- Carries one grooved track roller beside a 10 mm guide shaft, and lets the fitter press that roller against the shaft until there is no play.
- Mounting plate: aluminium, 10 thick, with a reamed 8 mm hole. Its far side is open to a spanner.
- Guide shaft's centre: 19 from the plate's face and nominally 18 from the hole's axis.
- Roller: 14 wide, bore 8, outside 30. Its inner ring is 14 across; the outer ring starts just beyond that and must turn freely.
- Adjustment wanted: at least 0.5 mm either way, from the plate's roller side, and it must stay put once locked.
- Load at the shaft: 380 N pulling away from the plate, with 455 N pushing the roller sideways.
- 1,500 a year.

Turning the pin in its hole should shift the roller, so the journal sits 0.6 mm off the stud's axis. I turn it from 13 mm hexagon bar: the stud first, then the journal in jaws bored off centre. The bar's own flats remain as the spanner grip.

The collar is 12 mm high, which puts the middle of a 14 mm roller 19 mm from the plate. Its last millimetre is a round shoulder, 11 mm across, because the hexagon's 15 mm corners would rub the outer ring. The journal is 13.7 mm long, so a washer and M4 screw clamp the inner ring and not the pin's end.

At the journal's root the load gives 380 x 18 + 455 x 7 = 10.0 N m, or 201 MPa on 7.98 mm, about half of the steel's yield. An 8 mm plain shank centres the pin in the plate. After a relief groove, an M8 thread takes the lock nut.

The model, in build123d:

```python
"""Eccentric pin."""

from build123d import *

UP = (Align.CENTER, Align.CENTER, Align.MIN)
DOWN = (Align.CENTER, Align.CENTER, Align.MAX)
PITCH = {1.6: 0.35, 3: 0.5, 4: 0.7, 5: 0.8, 6: 1, 8: 1.25}
TAP_DEPTH = {1.6: 5.5, 3: 7, 4: 10, 5: 12, 6: 12}  # full thread in a blind hole; the drill goes three pitches further
LEAD_IN = 0.4
DOWEL_DEPTH = 10
PIN_AF, PIN_COLLAR, PIN_SHOULDER_D, PIN_SHOULDER, PIN_D, PIN_JOURNAL, PIN_THROW = 13, 12, 11, 1, 7.98, 13.7, 0.6
PIN_SHANK = 8
PIN_RELIEF = 3
PIN_RELIEF_D = 6.2
PIN_STUD = 22
THREAD_START = 0.8


def facing(at, way, x=None):
    """A place whose z points that way."""
    return Location(Plane(origin=at, x_dir=x, z_dir=way))


def blind(taps, dowels=()):
    """The room of blind tapped holes and dowel holes."""
    with BuildPart() as room:
        for d, at, way in taps:
            with Locations(facing(at, way)):
                Cylinder(d / 2, TAP_DEPTH[d], align=DOWN)
                Cylinder((d - PITCH[d]) / 2, TAP_DEPTH[d] + 3 * PITCH[d], align=DOWN)
        for d, at, way in dowels:
            with Locations(facing(at, way)):
                Cylinder(d / 2, DOWEL_DEPTH, align=DOWN)
    return room.part


throw = PIN_THROW

with BuildPart() as pin:
    with BuildSketch():
        RegularPolygon(PIN_AF / 2, 6, major_radius=False)
    extrude(amount=PIN_COLLAR - PIN_SHOULDER)
    Cylinder(PIN_D / 2, PIN_SHANK, align=DOWN)
    Cylinder(PIN_RELIEF_D / 2, PIN_STUD, align=DOWN)
    with Locations((0, 0, -PIN_STUD)):
        Cylinder(4, PIN_STUD - PIN_SHANK - PIN_RELIEF, align=UP)
    chamfer(pin.edges().sort_by(Axis.Z)[0], THREAD_START)
    with Locations((throw, 0, PIN_COLLAR)):
        Cylinder(PIN_SHOULDER_D / 2, PIN_SHOULDER, align=DOWN)
        Cylinder(PIN_D / 2, PIN_JOURNAL, align=UP)
    chamfer(pin.edges().sort_by(Axis.Z)[-1], LEAD_IN)
    add(blind([(4, (throw, 0, PIN_COLLAR + PIN_JOURNAL), (0, 0, 1))]), mode=Mode.SUBTRACT)

result = pin.part
```
